The hub joins a motor shaft to a spinning blade and the disc below it, in a small combat robot. Datum: the blade's top face on the spin axis, z up.

- Shaft: 1.98 mm, coming from above and ending at z = −2.5. A flat 0.25 mm deep runs from z = 0.5 to 4.1.
- Blade: 1 mm thick, with a keyhole of 8 mm round ends and 5.4 mm between flats, its round ends chamfered 0.3 mm on top. It must be centred and driven here.
- Disc: 5 mm bore, from z = −1 to −5.2; to be centred.
- Below the disc: a 2 mm thin M4 nut, then an M4 skid threaded 3.5 mm deep.
- Fixed parts begin at z = 5.5.
- Motor torque up to 0.022 N m, up to 20,000 rpm, and blows through the blade. The skid carries the nose's weight.
- One a year; the rotor must come off for a motor change.

Everything here must share one axis, so shoulder, key, spigot and stud are turned together from 7075 bar, which is light and strong enough for small threads.

The key is 7.97 mm round and 5.37 over its milled flats, 0.03 mm under the keyhole. It is 0.8 mm high, less than the blade, so the 10 mm shoulder clamps the blade and not the key. A 4.97 mm spigot centres the disc. The M4 thread starts at the disc's underside, below a 3 mm relief, and leaves 3 mm of stud for the skid.

The bore is reamed 2 mm for 7.1 mm, then continues at 1.9 mm. The shaft stops on that step, which sets the height and takes the skid's push. The drill point ends above the relief, so the neck stays solid.

Two opposed M2.5 set screws grip the shaft, one on its flat, and keep the balance. The 4 mm wall just holds their length.

The model, in CadQuery:

```python
"""Hub."""

from math import radians, tan
import cadquery as cq

DECK_Z = -3  # the motor's face, where SHAFT_L begins; this and HUB_TOP are heights from the wheels' axle, 11 mm above the blade's top face
SHAFT_L = 10.5
HUB_TOP, HUB_D, HUB_H, HUB_BORE = -6.4, 10, 4.6, 2
HUB_DRILL, HUB_DRILL_DEPTH = 1.9, 7.8
HUB_TOP_CHAMFER = 0.8
KEYHOLE_D = 8
KEYHOLE_FLATS = 5.4
KEY_H, KEY_PLAY = 0.8, 0.03  # the hub's key centres the blade and drives it
KEY_D, KEY_FLATS = KEYHOLE_D - KEY_PLAY, KEYHOLE_FLATS - KEY_PLAY
SPIGOT_D, SPIGOT_L = 4.97, 4.1  # slides into the disc and centres it
STUD_D, STUD_L, RELIEF_D, RELIEF_W = 4, 6.1, 3, 1.1  # M4 for the disc nut and the skid
HUB_CHAMFER = 0.3
SET_SCREW_D = 2.5
HUB_REAM_DEPTH = HUB_TOP - (DECK_Z - SHAFT_L)  # the shaft stops where the reamed length ends


def drill_point(d):
    return d / 2 / tan(radians(59))


def blind_hole(thread_d, thread_depth, drill_d, drill_depth):
    """The room of a tapped or reamed blind hole that runs down from z = 0."""
    return (
        cq.Workplane("XZ")
        .polyline([(0, 0), (0, -drill_depth - drill_point(drill_d)), (drill_d / 2, -drill_depth), (drill_d / 2, -thread_depth),
                   (thread_d / 2, -thread_depth), (thread_d / 2, 0)])
        .close()
        .revolve(360, (0, 0, 0), (0, 1, 0))
    )


def hub_profile():
    """(radius, z) from the top of the hub down to the end of its stud; z = 0 is the shoulder on the blade."""
    c, end = HUB_CHAMFER, -SPIGOT_L - STUD_L
    return [(HUB_D / 2 - HUB_TOP_CHAMFER, HUB_H), (HUB_D / 2, HUB_H - HUB_TOP_CHAMFER), (HUB_D / 2, 0), (KEY_D / 2, 0),
            (KEY_D / 2, -KEY_H), (SPIGOT_D / 2, -KEY_H), (SPIGOT_D / 2, c - SPIGOT_L),
            (SPIGOT_D / 2 - c, -SPIGOT_L), (RELIEF_D / 2, -SPIGOT_L), (RELIEF_D / 2, -SPIGOT_L - RELIEF_W),
            (STUD_D / 2, -SPIGOT_L - RELIEF_W), (STUD_D / 2, end + 0.5), (STUD_D / 2 - 0.5, end)]


profile = hub_profile()
bore = blind_hole(HUB_BORE, HUB_REAM_DEPTH, HUB_DRILL, HUB_DRILL_DEPTH)
key_flats = (
    cq.Workplane("XY", origin=(0, 0, -KEY_H))
    .rarray(1, KEY_FLATS + KEY_D, 1, 2)
    .box(KEY_D, KEY_D, KEY_H, centered=(True, True, False))
)
set_screws = cq.Workplane("XZ", origin=(0, 0, HUB_H / 2)).circle(SET_SCREW_D / 2).extrude(HUB_D, both=True)

hub = (
    cq.Workplane("XZ")
    .polyline([(0, HUB_H), *profile, (0, profile[-1][1])])
    .close()
    .revolve(360, (0, 0, 0), (0, 1, 0))
    .cut(key_flats)
    .cut(bore.translate((0, 0, HUB_H)))
    .faces(">Z")
    .workplane()
    .cskHole(HUB_DRILL, HUB_BORE + 2 * HUB_CHAMFER, 90, depth=1)
    .cut(set_screws)  # two set screws face each other and keep the balance
)

result = hub
```
